Background: a drive shaft enters a robot's wrist through a ball bearing, 31.75 × 79.375 × 22.225 mm, and carries a bevel pinion. The bearing is dropped into a bore 23 mm deep. A gear unit is then bolted over the bore, and its flat face closes it from 62 mm diameter outward.

The part takes up the space that is left, so that the shaft can't move along its axis:
- space: 0.775 mm nominal;
- thrust from this pinion and from a second one that bears on the same shaft: about 400 N together at peak torque, toward the gear unit;
- only the bearing's fixed outer ring may be touched, not the seal or the turning inner ring;
- runs beside gear oil;
- 20 a year, fitted once and changed only with the bearing.

The bearing must not shift under 400 N of pinion thrust, and the gear unit must still seat on its own face. That calls for a ring slightly thinner than the gap. Sheet of 0.76 mm leaves 0.015 mm. Sheet can vary by more than that, and a bearing of normal tolerance may be 0.12 mm narrower than its nominal width, which alone would leave 0.135 mm. So the gap is measured from the gear unit's seat down to the seated bearing's outer ring, and each ring is measured before it goes in: it must be 0.01 to 0.03 mm thinner than that gap.

I cut it by laser from cold-rolled DC01, which is flat and even in thickness, and tumble it so that no burr holds the faces apart. The stress is trivial: 400 N on π/4 × (79² − 66²) = 1,480 mm² is 0.27 MPa.

The outside is 0.4 mm smaller than the bearing, so the ring drops into the bore without catching. The 66 mm hole keeps it on the outer ring and off the seal. It also lies outside the gear unit's 62 mm bore, so the whole ring is backed. If a bore comes out deeper or a bearing narrower, a thicker ring is cut from the same drawing, or shim foil of the same outline makes up the difference.

CAD program (CadQuery, mm):

```python
"""Bearing shim."""

import cadquery as cq

FRONT_BEARING = (31.75, 79.375, 22.225)
SHIM_T = 0.76

result = (
    cq.Workplane("XY")
    .circle((FRONT_BEARING[1] - 0.4) / 2)
    .circle(66 / 2)
    .extrude(SHIM_T)
)
```
